Under each of the six legs of a chain conveyor sits a foot that spreads the load on a concrete floor and holds the leg in place. The leg is a square tube, 60 mm wide with rounded corners, welded upright on the middle of the foot. It brings down up to about 3 kN and only small side forces. Two M12 floor anchors must be reachable from above with a socket, beside the leg and its weld. The floor is damp and gets hosed down. The yearly need is 180.

A plain plate does the job. I laser-cut it from 10 mm S235, 130 mm square, with both holes cut in the same pass, so no drilling follows. On the floor, 3 kN over that area is only 0.18 MPa.

Two anchors are enough for small side forces. They stand on a diagonal, 46 mm from the centre in both directions. There they face the rounded corners of the tube, about 25 mm away, and a 24 mm washer still leaves 13 mm for the weld and a socket. Beside a flat face of the tube, the same plate would leave much less room.

The holes are 13.5 mm, so the anchors can be drilled through the foot once the conveyor is lined up. The plate also closes the end of the tube against water.

The part in build123d (millimetres):

```python
"""Leg foot."""

from build123d import *

LEG_FOOT = (130, 130, 10)
LEG_ANCHOR_D, LEG_ANCHORS = 13.5, [(-46, -46), (46, 46)]


def holes(plane, points, d, depth=None):
    with Locations(plane), Locations(*points):
        Hole(d / 2, depth)


def plate(length, width, t, points=(), d=0):
    """Rectangular plate on z = 0 with one pattern of holes."""
    with BuildPart() as piece:
        with BuildSketch():
            Rectangle(length, width)
        extrude(amount=t)
        if points:
            holes(Plane.XY, points, d)
    return piece.part


result = plate(*LEG_FOOT, LEG_ANCHORS, LEG_ANCHOR_D)
```
